Coils of 0.9 mm wire, fed by a 400 V drive, must not touch the iron of the slots they lie in. The core is 62 mm long. Each slot has flanks 12.2 mm long, a root of two shallow facets and, at the inner end, two sloping lands 3.95 mm long either side of a 3.4 mm mouth through which the winding needle works. At both ends of the core, moulded insulators cover the teeth and leave 0.1 mm free at each flank. There the path from wire to iron should be at least 2.5 mm. The winding runs at up to about 120 °C and is varnished afterwards. 120,000 a year.

Every 0.1 mm of insulation takes copper room from both flanks, so this is a film and not a moulding: polyester faced with aramid paper, 0.25 mm thick, cut from the reel and folded hot so that it keeps the slot's shape while the needle works.

It is 67 mm long and stands 2.5 mm out of the core at each end, beside the moulded insulators. That gives the required path round the edge of the iron.

The section follows flanks and root in one piece, with inside bends of 0.5 mm. At the inner end it turns in and covers 3 mm of each 3.95 mm land. The edges stop short of the mouth, where the needle would catch them. No fastening is needed; the folds hold it until the varnish does.

The part in build123d (millimetres):

```python
"""Slot liner."""

from math import cos, radians, sin
from build123d import *

SHEET = 0.5
SHEETS = 124
STACK = SHEET * SHEETS
SLOTS = 12
TOOTH_W, TIP_X, YOKE_X, SLOT_OPENING, SLOT_LIP_X = 11, 40.8, 53, 3.4, 39.1
LINER_T, LINER_R, LINER_LEG, LINER_LAP = 0.25, 0.5, 3, 2.5  # it stands out of the stack by the lap, beside both insulators


def polar(r, angle):
    return r * cos(radians(angle)), r * sin(radians(angle))


def turned_by(point, angle):
    x, y, *corner = point
    c, s = polar(1, angle)
    return (x * c - y * s, x * s + y * c, *corner)


def mirrored(half):
    """An outline from its half above the x axis."""
    return [*half, *[(x, -y, *corner) for x, y, *corner in reversed(half) if y]]


def outline(points, plane=Plane.XY):
    """A sketch through points; a third number rounds that corner."""
    with BuildSketch(plane) as sketch:
        Polygon(*[p[:2] for p in points], align=None)
        for radius in sorted({p[2] for p in points if len(p) > 2}):
            corners = sketch.vertices()
            fillet([corners.sort_by_distance(p[:2])[0] for p in points if p[2:] == (radius,)], radius)
    return sketch.sketch


HALF_SLOT = 180 / SLOTS
SLOT_LIP = (SLOT_LIP_X, SLOT_OPENING / 2)
SLOT_TIP = turned_by((TIP_X, -TOOTH_W / 2), HALF_SLOT)
SLOT_ROOT = turned_by((YOKE_X, -TOOTH_W / 2), HALF_SLOT)
SLOT_APEX = (YOKE_X / cos(radians(HALF_SLOT)), 0)
LINER_END = tuple(Vector(SLOT_TIP) + (Vector(SLOT_LIP) - Vector(SLOT_TIP)).normalized() * LINER_LEG)[:2]
LINER = mirrored([LINER_END, SLOT_TIP, SLOT_ROOT, SLOT_APEX])  # the side that lies on the iron
LINER_L = STACK + 2 * LINER_LAP


def inset(path, distance):
    """The corners of a path, moved to its right."""
    rights = [(Vector(b) - Vector(a)).normalized().cross(Vector(0, 0, 1)) for a, b in zip(path, path[1:])]
    pairs = zip([rights[0], *rights], [*rights, rights[-1]])
    return [tuple(Vector(p) + (a + b) * (distance / (1 + a.dot(b))))[:2] for p, (a, b) in zip(path, pairs)]


inner = inset(LINER, LINER_T)
section = [LINER[0], *[(*p, LINER_R + LINER_T) for p in LINER[1:-1]], LINER[-1], inner[-1], *[(*p, LINER_R) for p in inner[-2:0:-1]], inner[0]]
with BuildPart() as liner:
    extrude(outline(section), LINER_L, dir=(0, 0, 1))

result = liner.part
```
